This wall closes the nose of a watertight welded hull on a tracked carrier that wades 200 mm deep; 60 are needed a year. Measured from the ground and the hull's mid-plane, it fills the 388 mm between the side walls, from the floor's top face at 84 mm to the deck frame's underside at 348 mm; its upright face lies 36 mm ahead of the floor's front edge, and floor and sides meet in bends of 4 mm inside radius. A 10 mm tow lug, welded on at the mid-plane from the floor up to a cross beam near 290 mm, pulls forward with 6.9 kN at 129 mm, and the wall takes two M8 bolts at ±100/313.5 with sealing rings of 8.7 mm bore, M12 fittings at 138/313.5, 80/240 and 182/262, and an M28 horn at -80/240.

The wall has to be tight, weldable and stiff enough to back the tow lug, so it is 4 mm S235, laser-cut with all its holes and folded once.

The floor starts behind the upright face. A single fold at 150 mm height turns the lower part back by 31 degrees, so one sheet reaches the floor and no second seam is needed. Its lower edge lands on the floor 4 mm behind the floor's front edge, which leaves a step for the weld. The two lower corners are clipped by 4 x 5 mm to clear the bends between floor and sides.

The lug runs over the fold and up the wall. It stiffens the sheet where it pulls, and hands its load on to floor and beam.

The M8 holes are only 8.4 mm, so they stay inside the sealing rings' bore. The M12 fittings get 12.5 mm and the horn 28.5 mm. The horn's hole is the lowest, and its edge is at 226 mm, above the water.

The part in OpenSCAD (millimetres):

```openscad
// Front wall.

$fn = 96;

SIDES = [1, -1];  // left, right
WALL = 4;
HULL_X = 198;
FLOOR_Z = 80;
TOP_Z = 348;
IN_X = HULL_X - WALL;
FRONT_Y = -506;
BELLY_Y = -470;
BELLY_Z = 150;
LIGHT_Z = 313.5;
LIGHT_BOLT_X = 100;
LIGHT_CABLE_X = 138;
HORN_AT = [-80, 240];
BREATHER_AT = [80, 240];
VENT_AT = [182, 262];
SEALED_HOLE = 8.4;  // M8, under a bonded seal

BEND_R = WALL;  // inside the bend
CLIP_Z = 5;
eps = 0.01;

// The belly's lower edge, and its lean from the upright
foot = [BELLY_Y + WALL, FLOOR_Z + WALL];
lean = atan2(foot[0] - FRONT_Y, BELLY_Z - foot[1]);

function setback(angle, r) = r * tan(abs(angle) / 2);

function arc(centre, r, from, to, steps = 16) =
    [for (i = [0:steps])
        let (a = from + (to - from) * i / steps)
        centre + r * [cos(a), sin(a)]];

// The folded sheet's section, in (y, z)
module section() {
    outer_r = BEND_R + WALL;
    pivot = [FRONT_Y + outer_r, BELLY_Z - setback(lean, outer_r)
             + 2 * setback(lean, outer_r) * 0];
    centre = [pivot[0], BELLY_Z + setback(lean, outer_r)];
    polygon(concat(
        [[FRONT_Y, TOP_Z]],
        arc(centre, outer_r, 180, 180 + lean),
        [foot, foot + WALL * [cos(lean), sin(lean)]],
        arc(centre, BEND_R, 180 + lean, 180),
        [[FRONT_Y + WALL, TOP_Z]]
    ));
}

// Holes through the upright, at (x, z) places
module holes(places, d) {
    for (p = places)
        translate([p[0], FRONT_Y + WALL + eps, p[1]])
            rotate([90, 0, 0])
                cylinder(d = d, h = WALL + 2 * eps);
}

// Clips the wall's two lower corners for the tub's bends.
module clear_corners() {
    translate([0, foot[0], foot[1]])
        rotate([90 + lean, 0, 0])
            translate([0, 0, -WALL - eps])
                linear_extrude(WALL + 2 * eps)
                    for (s = SIDES)
                        polygon([
                            [s * (IN_X - WALL * (1 + eps)), -CLIP_Z * eps],
                            [s * (IN_X + WALL * eps), -CLIP_Z * eps],
                            [s * (IN_X + WALL * eps), CLIP_Z * (1 + eps)]
                        ]);
}

difference() {
    rotate([90, 0, 90])
        linear_extrude(2 * IN_X, center = true)
            section();
    clear_corners();
    holes([for (s = SIDES) [s * LIGHT_BOLT_X, LIGHT_Z]], SEALED_HOLE);
    holes([[LIGHT_CABLE_X, LIGHT_Z], BREATHER_AT, VENT_AT], 12.5);
    holes([HORN_AT], 28.5);
}
```
